An assistive hand for wheelchair users grips cups and cans between two swinging fingers. One shape must serve both, mounted on top of the hand or turned over beneath it. Datum: swing axis, x toward the tip, closing plane y 0, hand's middle z 0, mm.
- Drive wheel: top face at z 11.5, with two 2 mm pins at y ±6 that stand up to z 19.
- Axle: 4 mm, ends at z 17, tapped M2.5 for a screw and a 6 mm washer.
- Hand's case: reaches z 11 and 30 out from the axis; the finger swings over it.
- Foam cushion 66 × 41, centred at x 111, z 0, gripping face at y 2.
- Torque up to 2.2 N m, which is 20 N at the cushion; payload 0.5 kg.
- Users may touch it; no sharp edges.
- 20 a year.

The drive is above the hand's case, but the cushion has to lie at mid-height, so that two equal fingers meet. That makes a spoon on a cranked arm. Sintered PA12 gives its curved skin at 20 a year, and only the pin holes need reaming.

The root is a disc 44 mm across and 9.5 thick, starting 0.5 mm above the case. The pins carry 2.2 / (2 × 0.006) = 183 N each. Over 7.5 mm of depth that is 12 MPa. The axle screw's head lies in a recess 4 mm deep. Where the arm meets the spoon it is about 15 mm wide. 20 N, 46 mm further out, bends it with under 3 MPa.

The spoon runs from x 65 to 165 and is 47 mm high. Its hollow follows a radius of 48 mm to within about 1 mm, with a bed 1 mm deep at the middle that places the cushion for gluing. Three shallow ovals are sunk in its back. The arm's upper edges are rounded to 2.5 mm. Users may touch the other edges too, and left square the tip's inner edge would stand at about 80°. So the spoon's two end faces, its ovals and the underside of arm and disc are rounded to 1 mm. The hollow is drawn in the spoon's own sections, whose 1.5 mm corners round its rims. The groove on the arm and the upper mouths of the screw's recess and the pin holes have 0.5 mm: the groove is 1.2 mm deep, and recess and pin holes are only 1.8 mm apart. The groove ends 3.4 mm from the arm's edge, clear of the 2.5 mm rounding there. Only the bed's own rim, which lies against the cushion, and the holes' lower mouths, which lie on the drive wheel, stay square.

The part in build123d (millimetres):

```python
"""Finger. A spoon on a slim arm. The other finger is the same piece, turned over."""

from collections import namedtuple
from math import acos, cos, radians, sin, tan
from build123d import *

PITCH = {2: 0.4, 2.5: 0.45, 3: 0.5, 4: 0.7, 5: 0.8, 6: 1, 16: 1.5, 20: 1.5}
AXLE_D = 4
LINK_T = 22
DISC_D, DISC_Z, FINGER_TOP, FINGER_PIN_R = 44, LINK_T / 2 + 0.5, 21, 6
SPOON = [(65, 5, 20, 17), (77, 8, 27, 21), (93, 18, 32, 23), (111, 21.5, 33, 23.5), (129, 18, 30, 23), (146, 7, 21, 19.5), (158, 1.5, 12, 15.5), (165, 0.3, 6, 12.5)]  # x, inside (along the hollow), outside, half height
EDGE_R, MOUTH_R = 1, 0.5  # users may touch the finger
BOWL_R, BOWL_FLOOR = 48, 21.5  # the spoon's hollow side
PAD_X = 111
PAD_L = 66
PAD_W = 41
PAD_CORNER = 14
PAD_FACE = 2
PAD_BED = 1
DIMPLES, DIMPLE = [(85, 30, 18), (112, 33, -4), (139, 25.5, -28)], (22, 16, 4)  # x, y, slope of the spoon's back
UP = (0, 0, 1)
DOWN = (0, 0, -1)
LEFT = (0, 1, 0)
RIGHT = (0, -1, 0)
AHEAD = (1, 0, 0)
SIDES = (1, -1)
CUT = Mode.SUBTRACT
Hole = namedtuple("Hole", "at way d depth tap through ream sink counterbore flat")
HOLE_TABLE = []


def polar(r, angle, centre=(0, 0)):
    return centre[0] + r * cos(radians(angle)), centre[1] + r * sin(radians(angle))


def outline(points):
    """A face through corners (x, y) or (x, y, radius)."""
    corners = []
    for before, here, after in zip(points[-1:] + points[:-1], points, points[1:] + points[:1]):
        p = Vector(*here[:2])
        if len(here) == 2:
            corners.append([p])
            continue
        a, b = ((Vector(*q[:2]) - p).normalized() for q in (before, after))
        half = acos(a.dot(b)) / 2
        corners.append([p + a * here[2] / tan(half), p + (a + b).normalized() * here[2] * (1 / sin(half) - 1), p + b * here[2] / tan(half)])
    edges = []
    for corner, following in zip(corners, corners[1:] + corners[:1]):
        if len(corner) == 3:
            edges.append(Edge.make_three_point_arc(*corner))
        if (corner[-1] - following[0]).length > 1e-5:
            edges.append(Edge.make_line(corner[-1], following[0]))
    face = Face(Wire(edges))
    return face if face.normal_at().Z > 0 else -face


def rectangle(x0, x1, y0, y1, r=None):
    return outline([(x, y, r) if r else (x, y) for x, y in ((x0, y0), (x1, y0), (x1, y1), (x0, y1))])


def circle(d, at=(0, 0)):
    return Face(Wire.make_circle(d / 2, Plane((*at, 0))))


def upright(face, z0, z1, mode=Mode.ADD):
    """Extrudes a plan view from z0 to z1."""
    extrude(Pos(0, 0, z0) * face, z1 - z0, dir=UP, mode=mode)


def across(face, y0, y1, mode=Mode.ADD):
    """Extrudes a side view (x, z) from y0 to y1."""
    extrude(Plane.XZ.offset(-min(y0, y1)) * face, abs(y1 - y0), dir=LEFT, mode=mode)


def block(x0, x1, y0, y1, z0, z1, mode=Mode.ADD, r=None):
    upright(rectangle(x0, x1, *sorted((y0, y1)), r), *sorted((z0, z1)), mode)


def holes(places, way, d, depth, tap=False, through=True, ream=False, sink=0, counterbore=None, flat=False):
    """Drilled holes. A blind thread has three pitches of core hole under it; sink is a 90 degree countersink's diameter; a flat hole's floor is a seat."""
    HOLE_TABLE.extend(Hole(Vector(place), Vector(way), d, depth, tap, through, ream, sink, counterbore, flat) for place in places)
    steps = [(d, 0), (d, depth)]
    if tap and not through:
        steps += [(d - PITCH[d], depth), (d - PITCH[d], depth + 3 * PITCH[d])]
    if sink:
        steps[:1] = [(sink, 0), (d, (sink - d) / 2)]
    if counterbore:
        steps[:1] = [(counterbore[0], 0), counterbore, (d, counterbore[1])]
    section = Plane.XZ * outline([(0, 0), *[(dia / 2, z) for dia, z in steps], (0, steps[-1][1])])
    for place in places:
        revolve(Plane(place, z_dir=way) * section, Axis(place, way), mode=CUT)


def at_height(points, z):
    return [(x, y, z) for x, y in points]


FINGER_SEAT = FINGER_TOP - 4
FINGER_PINS = [(0, side * FINGER_PIN_R) for side in SIDES]


def oval(length, width):
    return Face(Wire([Edge.make_ellipse(length / 2, width / 2)]))


BED_R, PAD_T = BOWL_R + PAD_BED, BOWL_FLOOR + PAD_BED - PAD_FACE
PAD_PLACE = Plane((PAD_X, BOWL_FLOOR + PAD_BED, 0), x_dir=AHEAD, z_dir=RIGHT).location


def pad_back(height):
    """The drum that a pad's back lies on, as the pad lies: its lowest line on z = 0."""
    across(circle(2 * BED_R, (0, BED_R)), -height, height, Mode.INTERSECT)


def pad_bed():
    with BuildPart(mode=Mode.PRIVATE) as bed:
        block(-PAD_L / 2 - 0.2, PAD_L / 2 + 0.2, -PAD_W / 2 - 0.2, PAD_W / 2 + 0.2, 0, PAD_T, r=PAD_CORNER + 0.2)
        pad_back(PAD_W)
    return bed.part


with BuildPart() as arm:
    disc = DISC_D / 2
    with BuildSketch(Plane.XY.offset(DISC_Z)):
        with BuildLine():
            rim = CenterArc((0, 0), disc, 55, 238)
            TangentArc(rim @ 0, (34, 12), tangent=-(rim % 0))
            Polyline((34, 12), (70, 23), (96, 28), (96, 15), (65, 5.5), rim @ 1)
        make_face()
    extrude(amount=FINGER_TOP - DISC_Z)
    fillet(arm.edges().group_by(Axis.Z)[-1], 2.5)
    fillet(arm.edges().group_by(Axis.Z)[0], EDGE_R)
    upright(Pos(45, 2.5) * Rot(0, 0, 21) * rectangle(-16, 20, -1, 1, 1), FINGER_TOP - 1.2, FINGER_TOP + 1, CUT)
    holes([(0, 0, FINGER_TOP)], DOWN, AXLE_D + 0.1, FINGER_TOP - DISC_Z, counterbore=(6.4, FINGER_TOP - FINGER_SEAT))
    holes(at_height(FINGER_PINS, FINGER_TOP), DOWN, 2.05, FINGER_TOP - DISC_Z, ream=True)
    fillet([edge for mouth in arm.faces().sort_by(Axis.Z)[-1].inner_wires() for edge in mouth.edges()], MOUTH_R)
    upright(circle(2 * BED_R + 2, (PAD_X, BOWL_FLOOR - BOWL_R)), -PAD_W, PAD_W, CUT)  # the arm ends inside the spoon's wall
with BuildPart() as finger:
    for x, inside, outside, half in SPOON:
        with BuildSketch(Plane.YZ.offset(x)):
            add(outline([(inside, -half, 1.5), (outside, -half, 0.55 * (outside - inside)), (outside, half, 0.55 * (outside - inside)), (inside, half, 1.5)]))
    loft()
    ends = finger.faces().sort_by(Axis.X)
    fillet(ends[0].edges() + ends[-1].edges(), EDGE_R)
    for x, y, slope in DIMPLES:
        outward = Vector(*polar(1, 90 + slope))
        extrude(Plane(Vector(x, y) - outward * DIMPLE[2], x_dir=polar(1, slope), z_dir=outward) * oval(*DIMPLE[:2]), 8, dir=outward, mode=CUT)
    fillet([rim for wall in finger.faces().filter_by(GeomType.EXTRUSION) for rim in wall.edges().filter_by(GeomType.BSPLINE)], EDGE_R)  # the ovals' rims
    add(arm.part)
    add(PAD_PLACE * pad_bed(), mode=CUT)

result = finger.part
```
